The operator of a grinding machine starts the work drive by swinging a ball knob 12 degrees to either side, and this stem joins the knob to the hub of a rotary switch. The hub has an M10 hole, 16.5 mm deep, that points up and forward at 45 degrees; the 45 mm knob has an M8 hole, 15 mm deep, and its centre lies 21 mm from its flat. A trip mechanism moves behind the knob, its foremost point 13 mm behind the mouth of the hub's hole, and the hand needs at least 100 mm between the two. The hand pushes with up to 40 N, often in oily gloves; 40 stems are needed a year.

Room for the hand sets the length. A stem of 154 mm puts the knob's centre 175 mm from the hub, or 175 x cos 45° = 124 mm forward. Less the knob's radius and plus the 13 mm behind the hole, that leaves 114 mm for the fingers.

The stem is 12.7 mm bright C45 bar, left as drawn, so only the two ends are turned. The M10 stud is 14 mm long and the M8 stud 11 mm. Both are shorter than their holes, so the stem's shoulders seat before the threads reach the bottom.

An undercut behind each shoulder lets the thread run out. The one at the hub, 7.8 mm across, is the weakest section: 40 N x 178 mm / 46.6 mm³ = 153 MPa, less than half of what C45 bears before it yields.

The part in CadQuery (millimetres):

```python
"""Start lever."""

import cadquery as cq

START_STEM = 154
LEVER_STUD = 14

length = START_STEM
edge = 0.5

# A shaft from (radius, station) corners, with its two ends chamfered.
# The undercuts between the shoulders and the threads let the threads run out.
lever = (
    cq.Workplane("XZ")
    .polyline(
        [
            (0, -LEVER_STUD),
            (10 / 2 - edge, -LEVER_STUD),
            (10 / 2, -LEVER_STUD + edge),
            (10 / 2, -3),
            (3.9, -3),
            (3.9, 0),
            (12.7 / 2, 0),
            (12.7 / 2, length),
            (3.1, length),
            (3.1, length + 2),
            (8 / 2, length + 2),
            (8 / 2, length + 11 - edge),
            (8 / 2 - edge, length + 11),
            (0, length + 11),
        ]
    )
    .close()
    .revolve(360, (0, 0, 0), (0, 1, 0))
)

result = lever
```
